On a glass lifter the gripping frame turns on a spindle, and this part carries the spindle and locks the frame every 45°. Behind it, two plates 80 mm wide are to be welded on, one 20 mm thick that starts 39.5 mm above the axis and one 15 mm thick that starts 42.5 mm below it, with 82 mm between them. The spindle comes through from behind, with a 68 × 12 mm flange and a 36 mm pilot 8 mm long. The frame's 12 mm spring bolt enters from the front, 62 mm from the axis, and reaches 7 mm in. Between the plates' front ends and the frame there are 17 mm, of which a bush flange takes 2. A 350 kg pane bends the joint with 650 N·m, and off-centre panes twist it with 170 N·m. Outdoor use; 120 a year.

The spindle is hardened steel and not for welding, so the disc must hold it with screws. It fills the available 15 mm, which gives M8 screws 13 mm of thread. Four of them on a 52 mm circle see up to about 6.5 kN each from the 650 N·m, when it bends straight toward one of them, well below their tightening force.

The outline is a 160 mm circle, laser-cut from S355. That leaves 11.5 mm of rim outside the eight 13 mm lock holes, which are drilled through. At the back the plates' edges cross six of these holes, so the welds stop short of them and no metal runs in where the bolt goes. The off-centre pane puts 2.7 kN on the bolt, or 2,700 / (12 × 7) = 32 N/mm² on the hole. Welding the plates on will pull the disc, so the 36 mm seat for the pilot is bored afterwards, and the back is faced for the flange in the same setting. Zinc plating follows, with threads and seat masked.

The part in CadQuery (millimetres):

```python
"""Index disc."""

import cadquery as cq

LOCK_R = 62
LOCK_HOLE = 13
LOCK_STEP = 45
DISC_D = 160
DISC_THICK = 15
SPINDLE_PILOT = (36, 8)
SPINDLE_SCREWS = 52

index = (
    cq.Workplane("XY")
    .circle(DISC_D / 2)
    .circle(SPINDLE_PILOT[0] / 2)
    .extrude(DISC_THICK)
)

flange_screws = (
    cq.Workplane("XY")
    .polarArray(SPINDLE_SCREWS / 2, 45, 360, 4)
    .circle(8 / 2)  # M8
    .extrude(DISC_THICK)
)

lock_holes = (
    cq.Workplane("XY")
    .polarArray(LOCK_R, 0, 360, 360 // LOCK_STEP)
    .circle(LOCK_HOLE / 2)
    .extrude(DISC_THICK)
)

result = index.cut(flange_screws).cut(lock_holes)
```
